The base carries a 2 m welding robot on its cell floor and holds the fixed side of the swivel drive; 400 are needed a year. Heights are from the floor, and positions forward and left from the swivel axis. The floor plate has four M16 threads on a 340 mm square and two 12 mm pins at (130, 170) and (−130, −170). The reducer's output face sits at 190 mm, with a 170 mm register and nine M12 threads on a 142 mm circle, in threes 24° apart, reached from below; its case, 210 mm across, turns above 196 mm, and the case's flange, 250 mm across, above 226 mm. The reducer's grease leaves by an 8 mm hole in the output face, 74 mm from the axis and 78° to the left of straight ahead, and needs an M12 outlet on the base's outside. Cables pass down a 72 mm sleeve on the axis to a connector box 185 mm behind it. Four M5 screws on an 88 mm circle hold the sleeve from below; four M6 screws hold the box, two 174 mm apart at a height of 70 mm and two 140 mm apart at 186 mm. A clamp with two M4 screws 39 mm apart holds the cables before the box. An M6 screw on the right, at 226 mm, marks the swivel's zero. The turret turns above 250 mm; its 20 mm stop pin, at radius 193 mm, hangs to 229 mm and must be caught about 171° either side of straight ahead, at 36 kN. Tipping reaches 2500 N m.

The base needs stiffness, a hollow middle for cables and a solid stop, all in one piece. Sand-cast ductile iron gives that at 400 a year, and it is tough enough for the stop's blow.

A drum with walls about 18 mm thick joins a 25 mm foot to the deck, which is 25 mm thick under the reducer. The underside is relieved by 4 mm, so that the foot stands on four corner pads round its anchors. Tipping loads each anchor with only 2500 / (2 × 0.34) = 3.7 kN.

The well round the reducer is at least 300 mm wide and clears the turning case by 25 mm at the side. Its floor lies at 187 mm, 9 mm under the case; only the register's rim, at 194 mm, comes within 2 mm of the case's seal. A window in the rear neck leads the cables to the box.

The stop lug is 42 mm wide at its nose and spreads to 132 mm where it joins the drum. Its top edge is rounded by 8 mm, which keeps the blow low on the pin. Bores, register and faces are milled from above and below, and the box's seat from behind. The grease outlet is drilled from the left, and the zero screw's flat and thread are cut from the right.

CAD program (build123d, mm):

```python
"""Base."""

import math
from dataclasses import dataclass, replace
from functools import cache
from build123d import *

FLOOR = Location()
WAY = {"+X": Vector(1, 0, 0), "-X": Vector(-1, 0, 0), "+Y": Vector(0, 1, 0), "-Y": Vector(0, -1, 0), "+Z": Vector(0, 0, 1), "-Z": Vector(0, 0, -1)}
CUT = Mode.SUBTRACT
MIDDLE = (0, 0)
LEAD = 0.5  # lead-in chamfer of seats and spigots
EDGE_BREAK = 0.5  # chamfer on the cut edges that a hand meets, on pieces too large to tumble
SLIP = 0.02  # by which a hole that slides over a dowel is reamed larger
METRIC = {3: (0.5, 3.4, 5.5, 2.5, 6.5), 4: (0.7, 4.5, 7, 3, 8), 5: (0.8, 5.5, 8.5, 4, 10), 6: (1, 6.6, 10, 5, 11), 8: (1.25, 9, 13, 6, 15),
          10: (1.5, 11, 16, 8, 18), 12: (1.75, 13.5, 18, 10, 20), 14: (2, 15.5, 21, 12, 24), 16: (2, 18, 24, 14, 26)}


def point(axis, at, centre=MIDDLE):
    """The point at this height along an axis; centre gives the other two coordinates, in the order x, y, z."""
    both = list(centre)
    both.insert("XYZ".index(axis[-1]), at)
    return Vector(*both)


def polar(radius, angle, centre=MIDDLE):
    return centre[0] + radius * math.cos(math.radians(angle)), centre[1] + radius * math.sin(math.radians(angle))


def bolt_circle(d, count, first=0, centre=MIDDLE, spread=(0,)):
    """Evenly spaced places, or groups of places, on a circle."""
    return tuple(polar(d / 2, first + k * 360 / count + aside, centre) for k in range(count) for aside in spread)


def corners(width, height, centre=MIDDLE):
    return tuple((centre[0] + u * width / 2, centre[1] + v * height / 2) for u, v in ((1, 1), (-1, 1), (-1, -1), (1, -1)))


def opposite(way):
    return {"+": "-", "-": "+"}[way[0]] + way[1]


def facing(way, at, centre=MIDDLE, turn=0):
    """The place of a part whose own z points this way."""
    return Plane(point(way, at, centre), x_dir=WAY["+Y" if "X" in way else "+X"], z_dir=WAY[way]).location * Rot(0, 0, turn)


@dataclass(frozen=True)
class Seat:
    """A machined round seat: the way its mouth looks, where the mouth lies, diameter and depth. A fitted one is H7; an open one has its edge broken."""
    name: str
    way: str
    at: float
    centre: tuple
    d: float
    depth: float
    fitted: bool = True
    through: bool = False
    open: bool = False


@dataclass(frozen=True)
class Rim:
    """The outline of a machined face, whose edges are broken: the way the face looks, where it lies, and the y at which the open part begins."""
    name: str
    way: str
    at: float
    from_y: float = -math.inf

    def edges(self, part, fall=90):
        """Its edges at which the part falls away by this angle, each with the way that the face beyond looks."""
        up, faces = WAY[self.way], part.faces()
        flats = [face for face in faces.filter_by(GeomType.PLANE) if face.normal_at().dot(up) > 0.9999 and abs((face.center() - point(self.way, self.at)).dot(up)) < 0.001]
        for flat in flats:
            for edge in flat.outer_wire().edges():
                middle = edge @ 0.5
                out = next(face for face in faces if face != flat and edge in face.edges()).normal_at(middle)
                if abs(out.get_angle(up) - fall) < 5 and middle.Y > self.from_y and flat.is_inside(middle - (out - up * out.dot(up)) * EDGE_BREAK):
                    yield edge, out


@dataclass(frozen=True)
class Screws:
    """A set of like screws: the way their heads look, the face the heads bear on, their places, size, and the thickness they clamp."""
    name: str
    link: Location
    way: str
    at: float
    spots: tuple
    d: int
    length: float
    grip: float
    sink: float = 0
    kind: str = "ISO4762"
    on: Location = None  # a slanted face or a part in the link, if the places are given on that

    def heads(self):
        return [(self.on or FLOOR) * facing(self.way, self.at, spot) for spot in self.spots]

    def within(self, place):
        """The same screws in the frame of a part that stands at this place in the link."""
        return replace(self, on=place.inverse() * (self.on or FLOOR))

    @property
    def pitch(self):
        return METRIC[self.d][0]

    @property
    def core(self):
        return round(self.d - self.pitch + 0.01, 1)

    @property
    def thread_depth(self):
        return self.length - self.grip + 2 * self.pitch

    @property
    def drill_depth(self):
        return self.thread_depth + 2 * self.pitch


@dataclass(frozen=True)
class Pins:
    """A set of like reamed holes for pins: the way their mouths look, the face they lie in, their places, diameter and depth."""
    name: str
    link: Location
    way: str
    at: float
    spots: tuple
    d: float
    depth: float
    length: float = 0  # of the dowels that are pressed into them
    proud: float = 0  # how far these stand out
    on: Location = None

    def mouths(self):
        return [(self.on or FLOOR) * facing(self.way, self.at, spot) for spot in self.spots]

    def within(self, place):
        return replace(self, on=place.inverse() * (self.on or FLOOR))

    @property
    def mating(self):
        """The holes of the piece that slides over the dowels."""
        return replace(self, way=opposite(self.way), d=self.d + SLIP, depth=self.proud + 1)


@dataclass(frozen=True)
class Cycloid:
    """A two-stage cycloidal reducer with its main bearings: output face on z = 0, motor side toward +z."""
    name: str
    ratio: float
    flange_d: float
    flange: tuple
    body_d: float
    carrier_d: float
    length: float
    bore: float
    cranks_d: float
    sun_d: float
    grams: int


J1_REDUCER = Cycloid("RV-100C hollow", 36.75, 250, (36, 60), 210, 170, 72, 73, 136, 100, 19500)
FOOT, FOOT_T, FOOT_RELIEF, FOOT_RELIEF_DEPTH, ANCHOR_SQUARE = 400, 25, 180, 4, 340
BASE_TOP, DECK_UNDER, DECK_TOP, J1_OUTPUT_Z = 247, 165, 194, 190
DRUM = [(0, 0), (189, 0), (188, FOOT_T - 3), (181, FOOT_T + 4, 8), (177.5, 212, 10), (171, 226, 10), (170.5, BASE_TOP), (0, BASE_TOP)]
BASE_WELL = [(0, DECK_TOP), (96, DECK_TOP), (98, 187, 3), (150, 187, 8), (152, BASE_TOP + 10), (0, BASE_TOP + 10)]
BASE_ROOM = [(0, -30), (164, -30), (160, 169, 12), (88, 169, 2), (86, DECK_UNDER), (0, DECK_UNDER)]
NECK_X, NECK_WIDTH, NECK_TOP = -185, 210, 225
WINDOW, WINDOW_Z = (150, 96), 98
CLAMP_RIB_X, CLAMP_RIB_Z = -118, 96
BOX_REAR = -268
BOX_Z = 127
BOX_HEIGHT = 196
J1_DRAIN_ANGLE, J1_DRAIN_Z, J1_DRAIN_R = 78, 176, 74
STOP_LUG_REAR, STOP_LUG_HALF, STOP_LUG_CROWN = -204, 21, 8
STOP_LUG = [(-135, 66), (-168, 66, 10), (-180, STOP_LUG_HALF, 12), (STOP_LUG_REAR, STOP_LUG_HALF, 10)]
BASE_BUNDLE = 21
CLAMP_BASE = 2
BASE_CLAMP = facing("-Z", CLAMP_RIB_Z, (CLAMP_RIB_X, 0), 90)


def clamp_span(bundle):
    return bundle + (18 if bundle > 10 else 11)


def clamp_screws(name, link, place, bundle, length):
    return Screws(name, link, "+Z", CLAMP_BASE, bolt_circle(clamp_span(bundle), 2), 4 if bundle > 10 else 3, length, CLAMP_BASE, on=place)


BASE_SEATS = [Seat("J1 carrier seat", "+Z", DECK_TOP, MIDDLE, J1_REDUCER.carrier_d, DECK_TOP - J1_OUTPUT_Z),
              Seat("sleeve bore", "-Z", DECK_UNDER, MIDDLE, 72, J1_OUTPUT_Z - DECK_UNDER, through=True)]
BASE_RIMS = [Rim("feet", "-Z", 0), Rim("reliefs", "-Z", FOOT_RELIEF_DEPTH)]
ANCHORS = Screws("Anchor bolt", FLOOR, "+Z", FOOT_T, corners(ANCHOR_SQUARE, ANCHOR_SQUARE), 16, FOOT_T, FOOT_T)  # M16 x 50, ended at the face of the cell's floor plate
J1_CARRIER_SCREWS = Screws("J1 carrier screw", FLOOR, "-Z", DECK_UNDER, bolt_circle(142, 3, spread=(-24, 0, 24)), 12, 40, J1_OUTPUT_Z - DECK_UNDER)
SLEEVE_SCREWS = Screws("Sleeve screw", FLOOR, "-Z", DECK_UNDER - 6, bolt_circle(88, 4, 45), 5, 16, 6)
BOX_SCREWS = Screws("Box screw", FLOOR, "-X", NECK_X - 8, ((-87, 70), (87, 70), (-70, 186), (70, 186)), 6, 20, 8)
BASE_ZERO_SCREW = Screws("Base zero screw", FLOOR, "-Y", -175, ((0, 226),), 6, 10, 0)
BASE_ZERO_FLAT = (-12, 12, 219, 237)  # milled across the boss for the screw's head: x and z, from and to
J1_VENT = Screws("J1 grease outlet", FLOOR, "+X", 178, ((0, J1_DRAIN_Z),), 12, 12, 0, on=Rot(0, 0, J1_DRAIN_ANGLE))
J1_GREASE_HOLE = Seat("grease hole", "+Z", J1_OUTPUT_Z, polar(J1_DRAIN_R, J1_DRAIN_ANGLE), 12, J1_OUTPUT_Z - J1_DRAIN_Z + 4, False)
BASE_CLAMP_SCREWS = clamp_screws("Base clamp screw", FLOOR, BASE_CLAMP, BASE_BUNDLE, 12)
FLOOR_PINS = Pins("floor plate's pins", FLOOR, "-Z", 0, corners(260, ANCHOR_SQUARE)[::2], 12, 15)
J1_GREASE_WAY = 102


def outline(points):
    """A polygon; a third number at a corner is its radius."""
    runs = []
    for before, corner, after in zip([points[-1], *points], points, [*points[1:], points[0]]):
        here = Vector(*corner[:2])
        if len(corner) < 3 or not corner[2]:
            runs.append([here])
            continue
        back, on = (Vector(*before[:2]) - here).normalized(), (Vector(*after[:2]) - here).normalized()
        half = math.acos(back.dot(on)) / 2
        reach = corner[2] / math.tan(half)
        runs.append([here + back * reach, here + (back + on).normalized() * corner[2] * (1 / math.sin(half) - 1), here + on * reach])
    return closed(runs)


def closed(runs):
    """A face through corners and three-point arcs, with straight lines between them."""
    edges = []
    for run, following in zip(runs, [*runs[1:], runs[0]]):
        if len(run) == 3:
            edges.append(Edge.make_three_point_arc(*run))
        if (run[-1] - following[0]).length > 1e-6:
            edges.append(Edge.make_line(run[-1], following[0]))
    face = Face(Wire(edges))
    return face if face.normal_at().Z > 0 else -face


def rectangle(width, height, radius=0, centre=MIDDLE):
    return outline([(*corner, radius) for corner in corners(width, height, centre)])


def between(u0, u1, v0, v1, radius=0):
    return rectangle(u1 - u0, v1 - v0, radius, ((u0 + u1) / 2, (v0 + v1) / 2))


def level(axis, at):
    return {"X": Plane.YZ.offset(at), "Y": Plane.XZ.offset(-at), "Z": Plane.XY.offset(at)}[axis[-1]]


def pad(sketch, axis, start, end, edges=(0, 0), draft=0, mode=Mode.ADD, place=FLOOR):
    """Extrudes a sketch along an axis; edges are the radii round its two ends."""
    face, way = level(axis, start) * sketch, point(axis, end - start)
    face = face if face.normal_at().dot(way) > 0 else -face
    solid = Solid.extrude_taper(face, way, draft) if draft else Solid.extrude(face, way)
    for radius, k in zip(edges, (0, -1)):
        if radius:
            solid = solid.fillet(radius, solid.faces().sort_by(Axis((0, 0, 0), way))[k].outer_wire().edges())
    add(place * solid, mode=mode)


def spin(profile, place=FLOOR, mode=Mode.ADD):
    """Revolves a profile of (radius, height) about the z of a place."""
    add(place * Solid.revolve(Plane.XZ * outline(profile), 360, Axis.Z), mode=mode)


def hole_profile(d, depth, lead):
    r = d / 2
    mouth = [(r, -lead), (r + lead, 0), (r + lead, 0.5)] if lead else [(r, 0.5)]
    return [(0, -depth), (r, -depth), *mouth, (0, 0.5)]


def bore(*seats):
    for seat in seats:
        spin(hole_profile(seat.d, seat.depth, LEAD * (seat.fitted or seat.open)), facing(seat.way, seat.at, seat.centre), CUT)


def drill_blind(hole):
    """A hole that ends in the point of a 118 degree drill."""
    r = hole.d / 2
    spin([(0, 0), (r, 0), (r, -hole.depth), (0, -hole.depth - r * math.tan(math.radians(31)))], facing(hole.way, hole.at, hole.centre), CUT)


def ream(*sets):
    for pins in sets:
        for mouth in pins.mouths():
            spin(hole_profile(pins.d, pins.depth, LEAD), mouth, CUT)


def break_edges(part, rims):
    chamfer([edge for rim in rims for edge, _ in rim.edges(part)], EDGE_BREAK)


def drill(screws, profile):
    tool = Solid.revolve(Plane.XZ * outline(profile), 360, Axis.Z)
    add([head * tool for head in screws.heads()], mode=CUT)


def clear(*sets):
    """Clearance holes, with their counterbores."""
    for s in sets:
        r, wide = METRIC[s.d][1] / 2, METRIC[s.d][4] / 2
        drill(s, [(0, -s.grip), (r, -s.grip), (r, 0), *([(wide, 0), (wide, s.sink)] if s.sink else []), (0, s.sink)])


def tap(*sets, through=0):
    """Tapped holes: blind, or through a wall of this thickness."""
    for s in sets:
        r, core, top = s.d / 2, s.core / 2, -s.grip
        blind = [(r, top - s.thread_depth), (core, top - s.thread_depth), (core, top - s.drill_depth), (0, top - s.drill_depth - core * math.tan(math.radians(20)))]
        drill(s, [(0, top + 1), (r, top + 1), *([(r, top - through), (0, top - through)] if through else blind)])


@cache
def base_skin():
    with BuildPart() as skin:
        pad(rectangle(FOOT, FOOT, 12), "Z", 0, FOOT_T, (0, 3), draft=2)
        spin(DRUM)
        pad(between(NECK_X + 3, -60, -NECK_WIDTH / 2 - 4, NECK_WIDTH / 2 + 4, 8), "Z", 10, NECK_TOP + 1, (0, 4), draft=1)
        pad(rectangle(NECK_WIDTH - 4, BOX_HEIGHT - 4, 8, (0, BOX_Z)), "X", NECK_X + 12, NECK_X)
        with BuildPart():
            pad(outline([*STOP_LUG, *[(x, -y, *r) for x, y, *r in reversed(STOP_LUG)]]), "Z", NECK_TOP - 5, BASE_TOP - 1, (0, STOP_LUG_CROWN), draft=1.5)
            pad(between(BOX_REAR, NECK_X, -NECK_WIDTH / 2, NECK_WIDTH / 2), "Z", BOX_Z, NECK_TOP + 2, mode=CUT)  # the lug's nose stands over the connector box
        pad(between(-11, 11, -177.2, -158, 3), "Z", 204, 236, draft=1.5)  # J1 zero mark
        spin(BASE_WELL, mode=CUT)
    return skin.part


@cache
def base_room():
    with BuildPart() as room:
        spin(BASE_ROOM)
        pad(rectangle(*WINDOW, 16, (0, WINDOW_Z)), "X", -100, NECK_X - 30)
        pad(rectangle(22, 70, 6, (CLAMP_RIB_X, 0)), "Z", DECK_TOP, CLAMP_RIB_Z, mode=CUT)
        pad(between(J1_DRAIN_R, 175, -14, 14, 6), "Z", DECK_TOP, DECK_UNDER + 1, (0, 2), mode=CUT, place=Rot(0, 0, J1_DRAIN_ANGLE))  # rib round the grease outlet
    return room.part


def tap_and_drill_on(screws, depth):
    tap(screws)
    drill(screws, [(0, 0), (screws.core / 2, 0), (screws.core / 2, -depth), (0, -depth)])


@cache
def base_casting():
    with BuildPart() as casting:
        add(base_skin())
        add(base_room(), mode=CUT)
    return casting.part


with BuildPart() as base:
    add(base_casting())
    for size in ((FOOT + 2, FOOT_RELIEF), (FOOT_RELIEF, FOOT + 2)):
        pad(rectangle(*size), "Z", 0, FOOT_RELIEF_DEPTH, mode=CUT)
    break_edges(base.part, BASE_RIMS)
    pad(between(*BASE_ZERO_FLAT), "Y", BASE_ZERO_SCREW.at, -FOOT / 2, mode=CUT)
    bore(*BASE_SEATS)
    drill_blind(J1_GREASE_HOLE)
    ream(FLOOR_PINS)
    tap_and_drill_on(J1_VENT, J1_GREASE_WAY)
    clear(ANCHORS, J1_CARRIER_SCREWS)
    tap(SLEEVE_SCREWS, BOX_SCREWS, BASE_CLAMP_SCREWS, BASE_ZERO_SCREW)

result = base.part
```
